- Catches the ash under a stove's grate and carries it outdoors; 2,000 a year.
- Slides on a flat steel plate between two guide edges, 224 mm apart and 5 mm high.
- Datum: the point on the plate below the grate's centre. A stop lies 130 mm behind it.
- Ash falls within 89 mm to each side and 63 mm to front and rear.
- Free length from the rear stop to the shut door's latch: 264 mm. Free height: 65 mm.
- Leaves through an opening 228 mm wide whose top is 75 mm above the plate.
- Holds about 2 litres of ash with live embers. Pulled and carried level with one mitted hand.

Embers and sliding would strip any coating, so the pan is plain 1 mm DC01 steel, oiled only against rust in storage. It is laser cut and folded from one blank, which needs no die and no welding.

The body is 221 mm wide, leaving 1.5 mm at each guide. It is 215 mm long: against the rear stop, its front wall stands 85 mm ahead of the grate's centre, 22 mm beyond the falling ash. Walls 45 mm high give about 2 litres and pass well under the opening's top edge.

The front wall carries the grip, a shelf 140 mm wide that reaches 42 mm forward and turns down 14 mm. Mitted fingers hook behind that edge. With the grip the pan is 257 mm long and clears the latch by 7 mm. The corners are closed by walls that meet edge to edge with a 0.3 mm seam, tight enough for ash. Only at the foot of each corner does the bend relief leave a hole about 1.5 mm square, where a little fine ash can sift out, as from other folded pans without welds.

The part in CadQuery (millimetres):

```python
"""Ashpan.

The origin is the middle of the floor, halfway through the sheet; the grip points to -Y.
With the pan against the rear stop, it lies 22.5 mm behind the brief's datum and 0.5 mm above the plate.
"""

import cadquery as cq

PAN_W, PAN_L, PAN_H, PAN_T, PAN_BEND_R, PAN_SEAM = 220, 214, 45, 1, 1, 0.2
PAN_GRIP_W, PAN_GRIP, PAN_HOOK = 140, 42, 14  # a mitt's fingers hook under its turned-down edge


def across(r):
    return [(-r, 0), (r, 0)]


def channel(plane, start, end, base, half):
    """Sheet folded from the start tip, along the base and out to the end tip."""
    (a, a_tip), (b, b_tip) = start, end
    up = 1 if a_tip > base else -1
    t, r = PAN_T / 2, PAN_BEND_R + PAN_T / 2
    outer, inner, tangent = base - up * t, base + up * t, base + up * r
    return (
        cq.Workplane(plane)
        .moveTo(a - t, a_tip)
        .lineTo(a - t, tangent)
        .tangentArcPoint((a + r, outer), relative=False)
        .lineTo(b - r, outer)
        .tangentArcPoint((b + t, tangent), relative=False)
        .lineTo(b + t, b_tip)
        .lineTo(b - t, b_tip)
        .lineTo(b - t, tangent)
        .tangentArcPoint((b - r, inner), relative=False)
        .lineTo(a + r, inner)
        .tangentArcPoint((a + t, tangent), relative=False)
        .lineTo(a + t, a_tip)
        .close()
        .extrude(half, both=True)
    )


def make_ashpan():
    bend, x, y = PAN_BEND_R + PAN_T, PAN_W / 2, PAN_L / 2
    sides = channel("XZ", (-x, PAN_H), (x, PAN_H), 0, y - bend)
    ends = channel("YZ", (-y, PAN_H - bend), (y, PAN_H), 0, x - bend)
    grip = channel("YZ", (-y - PAN_GRIP, PAN_H - PAN_HOOK), (-y, PAN_H / 2), PAN_H, PAN_GRIP_W / 2)

    # the walls run on to close the corners
    middle = cq.Workplane("XY", origin=(0, 0, PAN_H / 2))
    side_walls = middle.pushPoints(across(x)).box(
        PAN_T, PAN_L - PAN_T - 2 * PAN_SEAM, PAN_H - 2 * bend
    )
    end_walls = middle.pushPoints([(0, -y), (0, y)]).box(
        PAN_W - PAN_T - 2 * PAN_SEAM, PAN_T, PAN_H - 2 * bend
    )
    return sides.union(ends).union(grip).union(side_walls).union(end_walls)


result = make_ashpan()
```
